- Job: rear left foot of a microscope stand. It also holds up one plastic bracket of a 1.3 kg motorised stage, which must not sway.
- Datum: table at z 0; x 0 at the left end face of a steel tie bar, positive to the right; y 0 at the bar's front face, positive to the rear.
- The tie bar's end covers y 0 to 12 and z 5 to 25. It has two M5 threads, 10 deep, at y 6, z 9 and 21.
- The bracket's underside lies at z 95. Two M3 screws at x −4, y 3 and 17 reach 6 mm below it.
- A motor's side stands at x +0.85, from z 47 to 95.
- An encoder board reaches in to x −10.5, from z 84.5 upwards.
- A second steel support shares the stage's weight.
- Dry laboratory bench; 30 a year.

The bracket sits high in an 11 mm gap between motor and encoder, while the foot wants to be broad. I make both in one piece, so that no joint can give between table and bracket.

Flat steel bar of 22 × 50 mm is sawn and faced to 95 mm. Milling leaves a 50 mm high foot and a riser of 9 × 22 mm, flush with the tie bar's end. The riser clears the motor by 0.85 mm and the encoder by 1.5 mm. A sideways 1 N bends its free 45 mm by 45³ / (3 × 210,000 × 1,337) = 0.1 µm.

The riser's top has two M3 threads, 8 mm deep. Two M5 holes run through the foot, with counterbores 5.5 mm deep that sink the heads. They leave 16.5 mm of steel under each head, so 25 mm screws take 8.5 mm of the bar's thread.

The part in FreeCAD (millimetres):

```python
"""Pedestal. The stand's rear left foot. Its riser carries the Y bracket, so that the stage's weight hangs between two steel seats, square to each other.
The finished solid has x 0 at the foot's left face, which is x -22 in the brief; y and z are as in the brief."""

import FreeCAD as App
import Part
from FreeCAD import Vector

CLEAR = {2: 2.2, 2.2: 2.5, 2.5: 2.8, 3: 3.4, 4: 4.5, 5: 5.5, 6: 6.6}  # clearance holes
PITCH = {2.5: 0.45, 3: 0.5, 4: 0.7, 5: 0.8}
TAP_ROOM, DRILL_POINT = 2, 0.6  # pitches drilled under a thread; a drill's cone by its radius
SINK = {2: (4.1, 2), 3: (5.9, 3), 5: (9.5, 5.5)}  # counterbores for socket heads
STAGE_Z = 76
ROD_L = 76  # between ball centres
REACH = ROD_L / 2  # shaft and platform centre lie so far to either side of the stage's centre
SHAFT_RISE = 5.5
MOTOR_FACE = 19
FOOT_HOLES = [(x, -26) for x in (-17, -3)]
BLOCK_Y = -27
BLOCK_W = 65
BLOCK_BACK = BLOCK_Y + BLOCK_W
PEDESTAL_X, PEDESTAL_T, PEDESTAL_L, PEDESTAL_H = -38.5, 22, 50, 50
RISER_T, RISER_L, RISER_TOP = 9, 22, STAGE_Z + MOTOR_FACE  # the pedestal rises between the Y motor and its encoder, up to their bracket
BAR_T = 12
BAR_Z = 15
BAR_END_SCREWS = 12
FOOT_TAP = 8


def both(a):
    return -a / 2, a / 2


def tapped_hole(at, d, depth):
    """A blind thread, and the drilled hole that goes on under it."""
    core, drilled = (d - PITCH[d]) / 2, depth + TAP_ROOM * PITCH[d]
    down = Vector(0, 0, -1)
    thread = Part.makeCylinder(d / 2, depth, at, down)
    drill = Part.makeCylinder(core, drilled, at, down)
    point = Part.makeCone(core, 0, core * DRILL_POINT, at + down * drilled, down)
    return thread.multiFuse([drill, point])


def counterbored_hole(at, d, length):
    """A clearance hole along x, with room for a socket head at its start."""
    way = Vector(1, 0, 0)
    hole = Part.makeCylinder(CLEAR[d] / 2, length, at, way)
    head = Part.makeCylinder(SINK[d][0] / 2, SINK[d][1], at, way)
    return hole.fuse(head)


# the Y drive's x runs towards -y, and its y towards x
RISER_SEATS = [Vector(SHAFT_RISE + y - PEDESTAL_X, REACH - x - BLOCK_BACK, RISER_TOP) for x, y in FOOT_HOLES]
PEDESTAL_HOLES = [Vector(0, BAR_T / 2, BAR_Z + z) for z in both(BAR_END_SCREWS)]

foot = Part.makeBox(PEDESTAL_T, PEDESTAL_L, PEDESTAL_H)
riser = Part.makeBox(RISER_T, RISER_L, RISER_TOP, Vector(PEDESTAL_T - RISER_T, 0, 0))
pedestal = foot.fuse(riser).removeSplitter()
for seat in RISER_SEATS:
    pedestal = pedestal.cut(tapped_hole(seat, 3, FOOT_TAP))
for at in PEDESTAL_HOLES:
    pedestal = pedestal.cut(counterbored_hole(at, 5, PEDESTAL_T + 1))

result = pedestal.removeSplitter()
Part.show(result)
```
